This greased plunger turns a lathe drawbar's 20 kN, pull or push, into the closing and opening of two opposed chuck jaws; 600 are needed a year. Back from its front face, it slides 25 mm in a 105 mm bore, stopped at 7.5 mm by a 98 mm opening and at 45.5 mm by a circlip; each jaw brings a T-hook 36 mm wide and 12 thick on a 16 mm neck, with a shoulder 14.5 mm beyond, its end at radius 15 at the front and spreading 10° rearward, and takes 41 kN. A draw screw with a 33 x 20 mm head, turned from the front by a 14 mm hexagon key and held by a sprung 5 mm ball at radius 13.5, is kept in by a collar, threaded M36 x 1.5 over 20 mm, that seats 91 mm back and is locked by an M6 set screw pressing on its 33.6 mm nose, 62.5 mm back; a 60 mm bore surrounds the rear.

Two sloping T-grooves do the work. Each is 12 mm high and 37 mm wide behind lips 14 mm thick, and runs right through so that cutter and grinding wheel pass freely. Drillings of 5 mm round the roots. The lips slide under 41 kN, so the piece is 20MnCr5, turned, grooved, case-hardened and ground to its bore. The rear boss stays soft for its threads.

The draw screw's pocket is 34 mm across. Near the front it would break into the groove floors, which start at radius 15. I begin it 38 mm back, where the floors have spread to 21.7 and 4.7 mm of wall is left. Ahead of it, an 18 mm hole passes the key.

The 48 mm boss is thinnest at the thread relief: 20 kN / 757 mm² = 26 MPa. Lead-ins of 1.5 mm round the groove mouths help the hooks enter.

The part in CadQuery (millimetres):

```python
"""Plunger. Origin: centre of its front face."""

from math import cos, radians, tan
import cadquery as cq

FIT = 0.01  # master jaws and plunger are ground to fit their own body
CLEAR = 0.5  # faces that pass without touching
EDGE = 0.5  # chamfer at edges and mouths of holes
DRILL_POINT = 140
BODY_T = 89
BORE_D, BORE_FLOOR, MOUTH_D = 105, -11, 98  # guides the plunger and stops it in front
CLIP_T = 4
CLIP_SEAT = -78
WEDGE_ANGLE, STROKE = 10, 25
WEDGE_R = 15  # groove floor at the plunger's front
HOOK_W, HOOK_T, NECK_W, LIP_T = 36, 12, 16, 14
ROOT_D, ROOT_OFFSET = 5, 2  # drillings along the slope round every root and give the wheel its run-out
GROOVE_ROOTS = [(u, side * (HOOK_W / 2 + 1)) for u in (ROOT_OFFSET, HOOK_T - ROOT_OFFSET) for side in (1, -1)]
LEAD, LEAD_R = 1.5, 3.8  # chamfers that lead the jaw into its way and the hook into its groove; radius at their corners
WEB_T = 3
PLUNGER_Z = -WEB_T - CLEAR  # front face in the body
PLUNGER_L = PLUNGER_Z - STROKE - CLIP_SEAT - CLIP_T  # the wedge block lands on the circlip
NOSE_D, NOSE_L = MOUTH_D - 2 * CLEAR, PLUNGER_Z - BORE_FLOOR
BOSS_D, BOSS_END, BOSS_FILLET = 48, -91, 1.5
KEY_HOLE_D, POCKET_D, POCKET_FLOOR = 18, 34, -38
COLLAR_M = 36
COLLAR_THREAD = 20
RELIEF_W = 4
RELIEF_IN_D = 36.6
LOCK_Z = -62.5
LOCK_M = 6
DETENT_R = 13.5
DETENT_HOLE_D = 5.1
DETENT_DEPTH = 15


def point_length(d):
    return d / 2 / tan(radians(DRILL_POINT / 2))


def wedge_plane(x=WEDGE_R, z=0):
    """Section of the wedge: x points out from the groove's floor, z along the slope toward the front."""
    return cq.Plane(cq.Location((x, 0, z), (0, -WEDGE_ANGLE, 0)))


SLANT = 1 / cos(radians(WEDGE_ANGLE))

r, thread_end = (BORE_D - FIT) / 2, BOSS_END + COLLAR_THREAD
section = cq.Sketch().polygon([
    (KEY_HOLE_D / 2, 0), (KEY_HOLE_D / 2, POCKET_FLOOR), (POCKET_D / 2, POCKET_FLOOR),
    (POCKET_D / 2, thread_end + RELIEF_W), (RELIEF_IN_D / 2, thread_end + RELIEF_W), (RELIEF_IN_D / 2, thread_end),
    (COLLAR_M / 2, thread_end), (COLLAR_M / 2, BOSS_END), (BOSS_D / 2, BOSS_END), (BOSS_D / 2, -PLUNGER_L),
    (r, -PLUNGER_L), (r, -NOSE_L), (NOSE_D / 2, -NOSE_L), (NOSE_D / 2, 0), (KEY_HOLE_D / 2, 0),
])
for corner, size in [((BOSS_D / 2, -PLUNGER_L), BOSS_FILLET), ((NOSE_D / 2, -NOSE_L), EDGE), ((POCKET_D / 2, POCKET_FLOOR), EDGE)]:
    section = section.reset().vertices(cq.selectors.NearestToPointSelector((*corner, 0))).fillet(size)
for corner in [(NOSE_D / 2, 0), (r, -NOSE_L), (r, -PLUNGER_L), (BOSS_D / 2, BOSS_END), (COLLAR_M / 2, BOSS_END)]:
    section = section.reset().vertices(cq.selectors.NearestToPointSelector((*corner, 0))).chamfer(EDGE)
plunger = cq.Workplane("XZ").placeSketch(section.reset()).revolve(360, (0, 0, 0), (0, 1, 0))

# two sloping flats with T-grooves
groove = (
    cq.Workplane(wedge_plane())
    .moveTo(HOOK_T / 2, 0).rect(HOOK_T, HOOK_W + 2 * CLEAR).extrude(BODY_T, both=True)
    .moveTo(BORE_D / 2, 0).rect(BORE_D, NECK_W + 2 * CLEAR).extrude(BODY_T, both=True)
    .moveTo(HOOK_T + LIP_T + BORE_D / 2, 0).rect(BORE_D, BORE_D).extrude(BODY_T, both=True)
    .pushPoints(GROOVE_ROOTS).circle(ROOT_D / 2).extrude(BODY_T, both=True)
)
plunger = plunger.cut(groove).cut(groove.mirror("YZ"))

# lead-ins at the front: head room, throat and the lips' outer edges
for u, length, width in [(0, HOOK_T, HOOK_W), (HOOK_T / 2, BORE_D, NECK_W), (HOOK_T + LIP_T, BORE_D, BORE_D)]:
    outline = (
        cq.Sketch()
        .rect(length * SLANT + 2 * LEAD, width + 2 * (CLEAR + LEAD))
        .vertices().fillet(LEAD_R).reset()
    )
    lead_in = (
        cq.Workplane("XY", origin=(WEDGE_R + (u + length / 2) * SLANT, 0, 0))
        .placeSketch(outline)
        .extrude(-2 * LEAD, taper=45)
    )
    plunger = plunger.cut(lead_in).cut(lead_in.mirror("YZ"))

detent_hole = (
    cq.Workplane("XZ", origin=(0, DETENT_R, POCKET_FLOOR))
    .polyline([(0, 0), (0, DETENT_DEPTH + point_length(DETENT_HOLE_D)),
               (DETENT_HOLE_D / 2, DETENT_DEPTH), (DETENT_HOLE_D / 2, 0)])
    .close()
    .revolve(360, (0, 0, 0), (0, 1, 0))
)
lock_hole = cq.Workplane("XZ", origin=(0, 0, LOCK_Z)).circle(LOCK_M / 2).extrude(-BOSS_D / 2)
plunger = plunger.cut(detent_hole).cut(lock_hole)

result = plunger
```
